This housing holds the output end of a 5:1 planetary reducer and mounts it on a plate with a 180.2 mm wide opening, by four M16 screws on a 240 mm circle. Take the plate's face as datum: 87 mm behind it, a belt on the output shaft pulls sideways with about 11 kN. The shaft runs in two tapered roller bearings of 115 mm outside diameter and 25 mm width, with their middles 8.5 and 49.5 mm ahead of the face, and a 115 x 12 mm seal closes the rear. The ring gear, 180.09 mm across, starts 83 mm ahead and puts in 960 N m. The planets sweep 147 mm. A second housing, 214 mm across, joins on 120 mm ahead, by eight M8 screws on a 197 mm circle. To tension the belt, a bolt pushes from below, 31 mm ahead of the face. 120 a year.

Stepped bores, a square foot and a round body make this a casting. Grey iron is stiff enough under the overhung belt, and a sand pattern with one core suits 120 a year. The 214 mm body stands 6 mm proud of the 202 mm neck, so a pattern drawn along the shaft would lock in the sand. It parts in the level plane through the shaft's axis instead, where draft along the shaft is no help. So the foot's left and right sides, which stand square to the parting line, lean in by 1 degree away from that line. This leaves up to 1.6 mm of extra iron on each, and the foot is 223 mm wide at the line. The step from body to neck slopes for the same reason. The foot's front and back faces are machined all over, the front one down into its 6 mm radius at the neck. Their 1 degree is in the pattern's stock, up to 1.9 mm at the line, and comes off, so the screw heads and the plate meet flat faces.

Bearing and ring seats are ground in one holding, so the gears run true to the shaft. A web 16 mm wide separates the bearing cups. The rear cup and the seal share one 115 mm bore, open to the back. The gear room is 156 mm, over 4 mm clear of the planets.

The ring is pressed in 37 mm deep, with four 6 mm pins half in each piece. If the pins took all the torque, each would see 960 / (4 x 0.09) = 2.7 kN. The last 3 mm of ring stands out to centre the second housing.

Under the neck a spot-faced seat takes a hardened pad, so the bolt doesn't dig into the iron. A 20 mm pilot guides the foot in the plate.

The model, in OpenSCAD:

```openscad
// Output housing. Its axis is z: z = 0 is the plate's face, -z is ahead and -y is down. Names in _X are stations along z.

$fn = 96;
TURNED_FN = 192;  // facets of the large turned faces
eps = 0.01;

EDGE = 1;  // lead-in of bores and spigots
SLIP = 0.04;
JACK_X = -31;
PAD_H = 13;
PAD_PIN = 8;
PAD_PIN_L = 8;
PAD_SEAT_R = 100;
PAD_SPOT = 17;
FOOT_W = 220;
FOOT_T = 22;
FOOT_CUT = 19;
FOOT_PCD = 240;
FOOT_CLEAR = 17.5;  // M16
FOOT_PILOT_D = 180;
FOOT_PILOT_H = 20;
NECK_D = 202;
NECK_R = 6;
BODY_D = 214;
BAND_X = -83;
BAND_EDGE = 3;
JOINT_X = -120;
BODY_SCREW = 8;
BODY_PITCH = 1.25;  // ISO coarse thread
BODY_PCD = 197;
BODY_TAP = 23;
RING_D = 180;
RING_PIN = 6;
RING_PIN_L = 40;
WASHER_T = 1;
CARRIER_T = 18;
TAPER_D = 115;
TAPER_W = 25;
TAPER_WEB = 16;
TAPER_WEB_D = 104;
GEAR_ROOM_D = 156;
CARRIER_X = BAND_X + WASHER_T;  // the face that the planets run against
TAPER_X = CARRIER_X + CARRIER_T + 2;
OUTER_TAPER_X = TAPER_X + TAPER_W + TAPER_WEB;
DRAFT = 1;  // degrees, away from the pattern's parting line at y = 0; the foot's front and back are machined and have theirs in the stock

// The points [diameter, z] of a closed run of corners [diameter, z] or [diameter, z, chamfer].
function chamfered(corners) = let (n = len(corners)) [
    for (i = [0 : n - 1])
        let (c = corners[i])
        each len(c) == 2 ? [c] : [
            for (other = [corners[(i + n - 1) % n], corners[(i + 1) % n]])
                let (share = c[2] / norm([(other[0] - c[0]) / 2, other[1] - c[1]]))
                [c[0] + (other[0] - c[0]) * share, c[1] + (other[1] - c[1]) * share]
        ]
];

function core_depth(depth, pitch) = depth + 2.5 * pitch;

function core_size(size, pitch) = round((size - pitch + 0.001) * 10) / 10;

// A turned piece. Both runs of corners go along +z.
module turned(outside, inside) {
    back = [for (i = [len(inside) - 1 : -1 : 0]) inside[i]];
    rotate_extrude($fn = TURNED_FN)
        polygon([for (p = chamfered(concat(outside, back))) [p[0] / 2, p[1]]]);
}

module bolt_circle(pcd, count, start = 0) {
    for (k = [0 : count - 1])
        rotate([0, 0, start + 360 * k / count])
            translate([pcd / 2, 0, 0])
                children();
}

// A cutter that goes down from z = 0.
module hole(d, depth) {
    translate([0, 0, -depth])
        cylinder(d = d, h = depth + eps);
}

module tapped_hole(size, depth, pitch) {
    hole(size, depth);
    hole(core_size(size, pitch), core_depth(depth, pitch));
}

// A square with cut corners, whose two sides toward x are drafted away from the parting line.
module foot_outline() {
    half = FOOT_W / 2;
    flat = half - FOOT_CUT;
    crest = half + flat * tan(DRAFT);
    polygon([
        [crest, 0], [half, flat], [flat, half], [-flat, half], [-half, flat],
        [-crest, 0], [-half, -flat], [-flat, -half], [flat, -half], [half, -flat]
    ]);
}

// The fillet between the neck and the foot.
NECK_FILLET = [
    for (a = [180 : -10 : 90])
        [NECK_D + 2 * NECK_R * (1 + cos(a)), -FOOT_T - NECK_R * (1 - sin(a))]
];

OUTSIDE = concat(
    [
        [BODY_D, JOINT_X, 0.5],
        [BODY_D, BAND_X - BAND_EDGE],
        [NECK_D, BAND_X]  // the step slopes, so that it draws from the sand
    ],
    NECK_FILLET,
    [
        [BODY_D, 0],
        [FOOT_PILOT_D - SLIP, 0],
        [FOOT_PILOT_D - SLIP, FOOT_PILOT_H, EDGE]
    ]
);

INSIDE = [
    [RING_D, JOINT_X, 0.5],
    [RING_D, BAND_X],
    [GEAR_ROOM_D, BAND_X],
    [GEAR_ROOM_D, TAPER_X + 2],
    [TAPER_D, TAPER_X + 2, EDGE],
    [TAPER_D, TAPER_X + TAPER_W],
    [TAPER_WEB_D, TAPER_X + TAPER_W],
    [TAPER_WEB_D, OUTER_TAPER_X],
    [TAPER_D, OUTER_TAPER_X],
    [TAPER_D, FOOT_PILOT_H, EDGE]
];

module output_housing() {
    difference() {
        union() {
            translate([0, 0, -FOOT_T])
                linear_extrude(FOOT_T)
                    difference() {
                        foot_outline();
                        circle(d = GEAR_ROOM_D);
                    }
            turned(OUTSIDE, INSIDE);
        }

        bolt_circle(FOOT_PCD, 4, 45)
            hole(FOOT_CLEAR, FOOT_T + eps);

        translate([0, 0, JOINT_X])
            mirror([0, 0, 1]) {
                bolt_circle(BODY_PCD, 8, 22.5)
                    tapped_hole(BODY_SCREW, BODY_TAP, BODY_PITCH);
                bolt_circle(RING_D, 4)
                    hole(RING_PIN, RING_PIN_L);
            }

        translate([0, -(PAD_SEAT_R + PAD_H), JACK_X])
            rotate([90, 0, 0]) {
                hole(PAD_SPOT, PAD_H);
                hole(PAD_PIN, PAD_H + PAD_PIN_L + 1);
            }
    }
}

output_housing();
```
